All of a welding robot's control lines and its gas enter through the back of its base, at a window 276 mm wide and 96 mm high that this part closes to IP54 over a rubber gasket. It carries two heavy-duty socket housings, each 47 mm wide over its levers and 93 mm high, with a 35 × 66 mm cutout and four screws on 32 × 83 mm; a 24 mm threaded socket with a 36 mm head; a 16 mm gas union with a 21 mm head; an M6 earth stud; and, behind it, an 80 × 56 mm circuit board on M3 standoffs at 72 × 48 mm. The base's rear face is 320 mm wide and 145 mm high, with the window's middle 76 mm up, plugs are pulled by hand, and 1,500 are needed yearly.

Everything behind the plate has to pass the window, and every plug needs room for fingers. One flat 4 mm sheet, laser cut and painted, is stiff enough and takes M4 threads for the housings.

It measures 312 × 130 mm, so it overlaps the window by 17 to 18 mm all round. Eight M5 screws run along the top and bottom edges, with two of each four near the middle, to press the gasket evenly.

From the centre, the housings sit at -116 and -58 mm, with 11 mm between their levers. The board is at 18 mm, in the space left behind the sheet. The round socket at 84 mm and the union at 118 mm have 5.5 mm between their heads. Their holes are 0.6 mm over the thread.

The earth stud stands between these two, 36 mm off their line, in a 6.6 mm hole.

The part in build123d (millimetres):

```python
"""Connector plate. The origin is at the window's middle, on the inner face; z points out of the base and y points down, so the earth stud sits below the sockets' line."""

import math
from collections import namedtuple
from build123d import *

LEAD = 0.5  # lead-in of seats and spigots
PITCH = {3: 0.5, 4: 0.7, 5: 0.8, 6: 1, 8: 1.25, 10: 1.5, 12: 1.75, 14: 2, 16: 2}
CLEAR = {3: 3.4, 4: 4.5, 5: 5.5, 6: 6.6, 8: 9, 10: 11, 12: 13.5, 14: 15.5, 16: 18}


def corners(w, h):
    return [(a * w / 2, b * h / 2) for a, b in ((1, 1), (-1, 1), (-1, -1), (1, -1))]


def oblong(u0, u1, v0, v1, r=0):
    return [(u, v, r) if r else (u, v) for u, v in ((u0, v0), (u1, v0), (u1, v1), (u0, v1))]


PANEL_W, PANEL_H, PANEL_T = 312, 130, 4
PANEL_SCREWS = corners(296, 114) + corners(100, 114)
SOCKETS, SOCKET_CUTOUT, SOCKET_SCREWS = [(-116, 0), (-58, 0)], (35, 66), corners(32, 83)  # heavy-duty housings, size 10B
PANEL_EARTH = (100, 36)
USER_AT, USER_THREAD, GAS_AT, GAS_THREAD, BULKHEAD_PLAY = (84, 0), 24, (118, 0), 16, 0.6
BOARD_AT = (18, 0)
BOARD_SCREWS = corners(72, 48)
EXIT_SLOPE = 50
WAYS = {"+X": (1, 0, 0), "-X": (-1, 0, 0), "+Y": (0, 1, 0), "-Y": (0, -1, 0), "+Z": (0, 0, 1), "-Z": (0, 0, -1)}
WAYS["+X+Z"] = tuple(Vector(1, 0, 0).rotate(Axis.Y, -EXIT_SLOPE))
CUT = Mode.SUBTRACT


def on(axis, level, points=((0, 0),), about=(0, 0)):
    """A pattern's points on a plane across an axis; the other two coordinates keep their order."""
    k = "XYZ".index(axis[-1])
    flat = [(u + about[0], v + about[1]) for u, v in points]
    return [(*p[:k], level, *p[k:]) for p in flat]


def facing(way, point, turn=0):
    """A place at a point with its z along one of the ways."""
    return Plane(point, (0, 1, 0) if "X" in way else (1, 0, 0), WAYS[way]).location * Rot(0, 0, turn)


def across(axis, level):
    return {"X": Plane.YZ.offset(level), "Y": Plane.XZ.offset(-level), "Z": Plane.XY.offset(level)}[axis]


def outline(points, inset=0.0):
    """A face through corners (x, y, radius), listed anticlockwise, and drawn in by inset."""
    spots, arcs = [Vector(p[:2]) for p in points], []
    for k, spot in enumerate(spots):
        a, b = (spot - spots[k - 1]).normalized(), (spots[(k + 1) % len(spots)] - spot).normalized()
        turn = math.atan2(a.cross(b).Z, a.dot(b))
        inward = Vector(-a.Y - b.Y, a.X + b.X).normalized()
        spot += inward * (inset / math.cos(turn / 2))
        r = max(points[k][2] - math.copysign(1, turn) * inset, min(points[k][2], 1)) if points[k][2:] else 0
        run, rise = r * abs(math.tan(turn / 2)), math.copysign(r / math.cos(turn / 2) - r, turn)
        arcs.append((spot - a * run, spot + inward * rise, spot + b * run) if r else (spot,))
    edges = []
    for before, arc in zip(arcs[-1:] + arcs, arcs):
        edges += [Edge.make_line(before[-1], arc[0])] + ([Edge.make_three_point_arc(*arc)] if arc[1:] else [])
    return Face(Wire(edges))


def prism(axis, a, b, face, edge=0):
    """A sketch or outline extruded along an axis from a to b, with its two rims rounded by edge."""
    face = outline(face) if isinstance(face, list) else face.faces()[0]
    solid = Solid.extrude(across(axis, a) * face, Vector(WAYS["+" + axis]) * (b - a))
    ends = solid.faces().sort_by(getattr(Axis, axis))
    return solid.fillet(edge, ends[0].edges() + ends[-1].edges()) if edge else solid


def rod(axis, a, b, d, at=(0, 0), end_d=None):
    """A cylinder or cone along an axis from a to b."""
    plane = Plane(facing(("+" if b > a else "-") + axis, on(axis, a, [at])[0]))
    return Solid.make_cone(d / 2, end_d / 2, abs(b - a), plane) if end_d else Solid.make_cylinder(d / 2, abs(b - a), plane)


def spun(points):
    """A profile of (radius, z) or (radius, z, corner radius) revolved about z."""
    return Solid.revolve(Plane.XZ * outline(points), 360, Axis.Z)


Feature = namedtuple("Feature", "kind up points size depth radius cored", defaults=(0, 0))


def tapped(up, points, thread, depth):
    return Feature("tap", up, points, thread, depth)


def pilot_of(feature):
    """Diameter and full depth of the hole that is drilled first."""
    if feature.kind == "tap":
        return round(feature.size - PITCH[feature.size] + 0.01, 1), feature.depth + 2 * PITCH[feature.size]
    return (feature.size - 0.2, feature.depth + 1) if feature.kind == "ream" else (feature.size, feature.depth)


def hollow_of(feature):
    kind, size, depth = feature.kind, feature.size, feature.depth
    if kind in ("pocket", "face", "tick"):
        return prism("Z", 0, depth, oblong(-size[0] / 2, size[0] / 2, -size[1] / 2, size[1] / 2, feature.radius))
    r = size / 2
    if kind == "groove":
        return spun(oblong(r - feature.radius, r + feature.radius, 0, depth))
    if kind == "seat":
        return spun([(0, 0), (r, 0), (r, depth - LEAD), (r + LEAD, depth), (0, depth)])
    if kind in ("recess", "sink", "back"):
        return rod("Z", 0, depth if kind == "recess" else -depth, size)
    d, deep = pilot_of(feature)
    step = [(d / 2, -deep), (d / 2, -depth)] if deep > depth else []
    return spun([(0, -deep - d / 2 * math.tan(math.radians(20))), *step, (r, -depth), (r, 0), (0, 0)])


def machine(features):
    """Takes the features out of the part that is being built."""
    for feature in features:
        hollow = hollow_of(feature)
        add([facing(feature.up, point) * hollow for point in feature.points], mode=CUT, clean=False)


Flat = namedtuple("Flat", "thickness face tapped")


def disc(d, at=(0, 0)):
    return Pos(at) * Face(Wire.make_circle(d / 2))


def panel(w, h, r, at=(0, 0)):
    return Pos(at) * outline(oblong(-w / 2, w / 2, -h / 2, h / 2, r))


def shifted(points, *centres):
    return [(u + a, v + b) for a, b in centres for u, v in points]


def flat(thickness, face, cutouts, threads=()):
    return Flat(thickness, face.cut(*cutouts).faces()[0], [tapped("+Z", on("Z", thickness, points), size, thickness + 2 * PITCH[size]) for size, points in threads])


CONNECTOR_PLATE = flat(PANEL_T, panel(PANEL_W, PANEL_H, 6), [*(disc(CLEAR[5], p) for p in PANEL_SCREWS), *(panel(*SOCKET_CUTOUT, 3, p) for p in SOCKETS), *(disc(CLEAR[3], p) for p in shifted(BOARD_SCREWS, BOARD_AT)),
                                                             disc(USER_THREAD + BULKHEAD_PLAY, USER_AT), disc(GAS_THREAD + BULKHEAD_PLAY, GAS_AT), disc(CLEAR[6], PANEL_EARTH)], [(4, shifted(SOCKET_SCREWS, *SOCKETS))])
shape = CONNECTOR_PLATE

with BuildPart() as plate:
    extrude(shape.face, shape.thickness, dir=(0, 0, 1))
    machine(shape.tapped)

result = plate.part
```
